A leg orthosis gets power through a tether that plugs in from above. This part holds the tether's socket on the knee drive's base plate, so that the plastic cover carries nothing.

Datum: rear screw hole in the plate's top edge; x inward (toward the leg), y backward, z up.

- Plate edge: x −4 to 4, with M3 threads at y = 0 and −42. The edge is cut away from y = −38 to −4.
- Socket: upright axis at (−33, 1), M22 thread with a flat 10.3 mm from the axis, facing the plate. A 32 mm collar sits above, a 26 mm nut below.
- A frame bar stands at x −12 to −4, y 5 to 30.
- The cover's ceiling is at z = 3.5; its wall is 18 mm from the socket's axis.
- Load: a 50 N upward tug on the tether, and twisting as the plug is fitted.
- Indoors; 23 a year.

The 3.5 mm under the cover decides the form: a flat plate, 3 mm thick, with countersunk screws that end flush. Aluminium 5052 cut by laser needs no tooling and no bend.

The socket sits beyond the frame bar, so the plate passes in front of the bar and widens outside it, 0.5 mm clear. Its rounded end reaches 16.5 mm from the socket's axis, which supports the collar all round and leaves about 1.3 mm to the cover's wall.

The hole is 22.4 mm across with a flat 10.5 mm from its centre. The flat stops the socket turning when the plug is twisted.

A 50 N tug acts 33 mm from the line of the screws. There the bracket is 51 mm wide, but the socket stands level with the rear screw, so only the rear half counts, less its 6.7 mm countersink: 1,650 / 28 = 59 MPa, where 5052-H32 yields at 160 or more. Tipping about the plate's inner corner puts 50 × 37 / 4 = 460 N on the rear screw if it works alone, which an M3 screw takes.

CAD program (build123d, mm):

```python
"""Socket bracket. Carries the tether's socket on the drive plate's top edge, so that the housing takes no pull and comes off without it; the flat stops the socket turning.
The origin lies on the knee axis: the brief's datum is at (-114, -10, 117) here, and the axes point the same way."""

import math
from build123d import *

CLEAR = {2: 2.4, 3: 3.4, 4: 4.5, 5: 5.5, 6: 6.6}  # ISO 273 clearance holes
SINK = 2.24  # ISO 10642 head, in thread diameters
PLATE_IN = -110
PLATE_OUT = -118
PLATE_TOP = 117
SOCKET_AT = (-147, -9)
SOCKET_D = 32
SOCKET_THREAD = 22
SOCKET_FLAT = 10.3
SOCKET_BRACKET_T = 3
SOCKET_SCREWS = (-52, -10)
THIGH_BAR_T = 8
SOCKET_Z = PLATE_TOP + SOCKET_BRACKET_T


def trace(corners, closed):
    """Lines and arcs through corners (u, v) or (u, v, radius): a list of (start, heading, length, turn in radians)."""
    spots, count, bends = [complex(*c[:2]) for c in corners], len(corners), []
    for k, corner in enumerate(corners):
        before, after = spots[k] - spots[k - 1], spots[(k + 1) % count] - spots[k]
        end = not closed and k in (0, count - 1)
        turn = 0 if end else math.atan2((after / before).imag, (after / before).real)
        radius = corner[2] if len(corner) > 2 and abs(turn) > 0.002 else 0
        bends.append((radius, turn, radius * abs(math.tan(turn / 2))))
    steps = []
    for k in range(count if closed else count - 1):
        way = spots[(k + 1) % count] - spots[k]
        radius, turn, cut = bends[(k + 1) % count]
        straight, way = abs(way) - bends[k][2] - cut, way / abs(way)
        assert straight > -1e-6, f"the radii at {corners[k]} and the next corner overlap by {-straight:.2f}"
        if straight > 1e-6:
            steps.append((spots[k] + way * bends[k][2], way, straight, 0))
        if cut > 1e-9:
            steps.append((spots[(k + 1) % count] - way * cut, way, radius * abs(turn), turn))
    return steps


def on_step(step, s, right=0):
    """The point s along one step of a trace, and so far to its right."""
    start, way, length, turn = step
    swing = complex(math.cos(turn * s / length), math.sin(turn * s / length))
    spot = start + (way * (swing - 1) / 1j * length / turn if turn else way * s) - 1j * way * swing * right
    return spot.real, spot.imag


def trace_edges(steps, right=0):
    spots = [[on_step(step, step[2] * f, right) for f in (0, 0.5, 1)] for step in steps]
    return [Edge.make_three_point_arc(a, m, b) if step[3] else Edge.make_line(a, b) for step, (a, m, b) in zip(steps, spots)]


def rounded(corners):
    """The face within corners (u, v, radius)."""
    return Face(Wire(trace_edges(trace(corners, True))))


def oblong(u0, u1, v0, v1, radius=0):
    return rounded([(u, v, radius) for u, v in ((min(u0, u1), min(v0, v1)), (max(u0, u1), min(v0, v1)), (max(u0, u1), max(v0, v1)), (min(u0, u1), max(v0, v1)))])


def disc(d, at=(0, 0)):
    return Pos(*at) * Face(Wire.make_circle(d / 2))


def seat(at, way):
    """A place whose z points along way: where a screw's head bears, and the side that the head is on."""
    return Plane(origin=at, z_dir=way).location


def on_z(z, spots, way=1):
    return [seat((*spot, z), (0, 0, way)) for spot in spots]


def layer(z0, z1, face, mode=Mode.ADD):
    """Extrudes a face drawn in x and y from z0 to z1."""
    extrude(Pos(0, 0, z0) * face, amount=z1 - z0, dir=(0, 0, 1), mode=mode)


def sunk_holes(seats, bore, head, depth, above=1):
    """Holes with a 90 degree countersink that is so far across at each seat."""
    tool = Solid.revolve(Plane.XZ * rounded([(0, above), (0, -depth), (bore / 2, -depth), (bore / 2, (bore - head) / 2), (head / 2, 0), (head / 2, above)]), 360, Axis.Z)
    add([place * tool for place in seats], mode=Mode.SUBTRACT)


def countersinks(seats, d, depth, above=1):
    """Clearance holes for countersunk screws of thread d, flush with each seat."""
    sunk_holes(seats, CLEAR[d], SINK * d, depth, above)


SOCKET_SEATS = on_z(SOCKET_Z, [((PLATE_IN + PLATE_OUT) / 2, y) for y in SOCKET_SCREWS])

(x, y), r, front, back, upright = SOCKET_AT, SOCKET_D / 2 + 0.5, SOCKET_SCREWS[0] - 4.5, SOCKET_SCREWS[1] + 4.5, PLATE_OUT - THIGH_BAR_T - 0.5
with BuildPart() as bracket:
    layer(PLATE_TOP, SOCKET_Z, rounded([(PLATE_IN + 1, front, 2), (PLATE_IN + 1, back, 2), (upright, back, 0.5), (upright, y + r, 2), (x - r, y + r, 16), (x - r, y - r, 16), (x + 8, y - r, 6), (PLATE_OUT - 3, front, 2)]))
    layer(PLATE_TOP, SOCKET_Z, Pos(x, y) * (disc(SOCKET_THREAD + 0.4) & oblong(-SOCKET_D, SOCKET_FLAT + 0.2, -SOCKET_D, SOCKET_D)), Mode.SUBTRACT)
    countersinks(SOCKET_SEATS, 3, SOCKET_BRACKET_T)

result = bracket.part
```
